A vibraphone's pedal swings below a steel tube that joins the two leg frames. This part hangs the pedal from the tube.

Datum: the pedal's hinge axis, at its middle.
- Tube: 25 mm outside, parallel to the hinge, its axis 55 mm above. Two M5 screws come down through its lower wall, 24 mm either side of the middle, and reach down to 29 mm above the hinge.
- Pedal: bosses 17 mm across, outer faces 34 mm either side of the middle. It swings 4.5 degrees and needs the space between those faces free up to 25 mm above the hinge.
- Hinge pins: two 6 mm grooved pins, 32 mm long, fixed in this part and turning in the pedal.
- Load: a student stepping on one side of the pedal puts 100 N·m on the pair of pins, one pulled down and one pushed up.
- Indoor use, with scuffs from shoes. 400 a year.

A stirrup, with a bar under the tube and an arm down each side of the pedal, is simple to cast. It is sand-cast A356, which needs only a pattern at this volume, then machined at the saddle and holes and powder-coated.

The arms stand 1.6 mm clear of the bosses and reach 52 mm from the middle, so they are about 16 mm thick at the pins. The bosses bear on the pins at their outer faces, 68 mm apart, so 100 N·m becomes about 1,500 N on each pin. At the screws, 10 mm further in, the bar sees 1,500 N x 10 mm / 270 mm³ = 56 MPa, which a proof load should confirm.

A 25 mm saddle beds the bar on the tube along its whole length, so the part can't rock. The M5 threads have 8.5 mm of metal below the saddle. Pin holes are reamed to 6 mm for the grooved pins. All sides taper downwards, so the pattern draws.

The part in CadQuery (millimetres):

```python
"""Pedal hanger."""

from math import cos, radians, sin, tan
import cadquery as cq

PEDAL_Z = 70
PEDAL_PLAY = 1.6
BOSS_D = 17
BOSS_TO = 34
PEDAL_PIN_D = 6
DRAFT = 3
HANGER_HALF, HANGER_T, HANGER_TOP, HANGER_BAR, HANGER_SCREW = 52, 23, 46, 34, 24
FOOT_Z = 125
STAY_D = 25


def hanger_casting():
    lean, window = tan(radians(DRAFT / 2)), BOSS_TO + PEDAL_PLAY
    hanger = (
        cq.Workplane("YZ", origin=(-HANGER_HALF - 2, 0, 0))
        .moveTo(-BOSS_D / 2, 0)
        .lineTo(-HANGER_T / 2, HANGER_TOP)
        .lineTo(HANGER_T / 2, HANGER_TOP)
        .lineTo(BOSS_D / 2, 0)
        .threePointArc((0, -BOSS_D / 2), (-BOSS_D / 2, 0))
        .close()
        .extrude(2 * (HANGER_HALF + 2))
    )

    # the window's upper corners are rounded
    corner_r = 3
    leg = radians(DRAFT / 2)
    middle = (radians(90) + leg) / 2
    corner_x = window - HANGER_BAR * lean - corner_r * tan((radians(90) - leg) / 2)
    corner_z = HANGER_BAR - corner_r
    arc_x, arc_z = corner_x + corner_r * cos(leg), corner_z + corner_r * sin(leg)
    mid_x, mid_z = corner_x + corner_r * cos(middle), corner_z + corner_r * sin(middle)

    foot_in, foot_out = window + BOSS_D * lean, HANGER_HALF - BOSS_D * lean
    top_out = HANGER_HALF + HANGER_TOP * lean
    front = (
        cq.Workplane("XZ", origin=(0, HANGER_T, 0))
        .moveTo(-foot_in, -BOSS_D)
        .lineTo(-arc_x, arc_z)
        .threePointArc((-mid_x, mid_z), (-corner_x, HANGER_BAR))
        .lineTo(corner_x, HANGER_BAR)
        .threePointArc((mid_x, mid_z), (arc_x, arc_z))
        .lineTo(foot_in, -BOSS_D)
        .lineTo(foot_out, -BOSS_D)
        .lineTo(top_out, HANGER_TOP)
        .lineTo(-top_out, HANGER_TOP)
        .lineTo(-foot_out, -BOSS_D)
        .close()
        .extrude(2 * HANGER_T)
    )
    return hanger.intersect(front)


stay = (
    cq.Workplane("YZ", origin=(-3 * HANGER_HALF / 2, 0, FOOT_Z - PEDAL_Z))
    .circle(STAY_D / 2)
    .extrude(3 * HANGER_HALF)
)
pin_bores = (
    cq.Workplane("YZ", origin=(-HANGER_HALF - 1, 0, 0))
    .circle(PEDAL_PIN_D / 2)
    .extrude(2 * (HANGER_HALF + 1))
)
screw_bores = (
    cq.Workplane("XY", origin=(0, 0, HANGER_BAR))
    .pushPoints([(-HANGER_SCREW, 0), (HANGER_SCREW, 0)])
    .circle(5 / 2)
    .extrude(14)
)

result = hanger_casting().cut(stay).cut(pin_bores).cut(screw_bores)
```
